Between a camera mast's flat aluminium foot and the thin plastic deck it stands on, water must be kept out of the cable openings. Measured from the mast's axis, the foot is 178 mm square with a 108 mm bore, and four M6 screws at ±64 mm both ways clamp it through the deck to a plate 142 mm square below. Four countersunk heads, 11.2 mm across, lie flush in the foot's underside on a 128 mm circle, on the two centre lines, and they leak too. The deck's openings stay within 54 mm of the axis. The gap when tightened is 1.6 mm. It faces spray, sun and –40 °C; ten are needed a year.

EPDM stays elastic in the cold and stands sunlight, and a flat gasket can be cut from sheet with a simple knife, which suits ten pieces.

I start from 2 mm sheet. Tightened to 1.6 mm, it is squeezed by 20%, enough to follow a formed plastic deck that is never quite flat. Solid rubber will not do that here: with plain screw holes it would be gripped between two faces over some 12,800 mm², where even a soft grade needs about 270 kN, and four M6 screws give about 30 kN. So the sheet is closed-cell EPDM sponge, which yields easily but cannot stop the screws at 1.6 mm.

The deck is stiff only above the clamping plate, so the gasket is 150 mm square, 4 mm wider than that plate on each side. It stays 14 mm inside the foot's edge. The corners have an 11 mm radius.

The central hole is 110 mm, which clears the cable openings and the foot's bore. The ring that remains covers the four countersunk heads, with 3.4 mm of rubber inside them and 5.4 mm outside, so one piece seals them as well. The four screw holes are 12.5 mm, with 4.75 mm of sponge outside them. Plain 6.6 mm holes would leave no room for a stop, and the screws would crush the sponge. In each hole a plain M6 washer, 12 mm across and 1.6 mm thick, is laid between foot and deck, and holds the gap. Each washer bears on only some 75 mm² of plastic, and a fully tightened screw's 7.5 kN would crush that at 100 MPa. So the screws are tightened to only 1.5 N·m, with threadlocker: that gives about 1.25 kN each, or 17 MPa on the plastic, and the sponge needs only some 0.3 kN of it.

CAD program (FreeCAD, mm):

```python
"""Foot gasket."""

import FreeCAD as App
import Part
from FreeCAD import Vector


def grid(xs, ys):
    return [(x, y) for x in xs for y in ys]


FLAT_GASKET = 2  # closed-cell EPDM sponge, squeezed to 1.6
FOOT_SCREWS = grid((-64, 64), (-64, 64))
PEDESTAL_BORE = 116
BACKING_SIDE = 142
STOP_HOLE = 12.5  # room for a plain M6 washer, 12 x 1.6, which stops the screw

side = BACKING_SIDE + 8
gasket = Part.makeBox(side, side, FLAT_GASKET, Vector(-side / 2, -side / 2, 0))
corners = [
    e for e in gasket.Edges
    if abs(e.Vertexes[0].X - e.Vertexes[-1].X) < 1e-6
    and abs(e.Vertexes[0].Y - e.Vertexes[-1].Y) < 1e-6
]
gasket = gasket.makeFillet(11, corners)

holes = [Part.makeCylinder(PEDESTAL_BORE / 2 - 3, FLAT_GASKET)]
for x, y in FOOT_SCREWS:
    holes.append(Part.makeCylinder(STOP_HOLE / 2, FLAT_GASKET, Vector(x, y, 0)))
gasket = gasket.cut(holes)

result = gasket
Part.show(result)
```
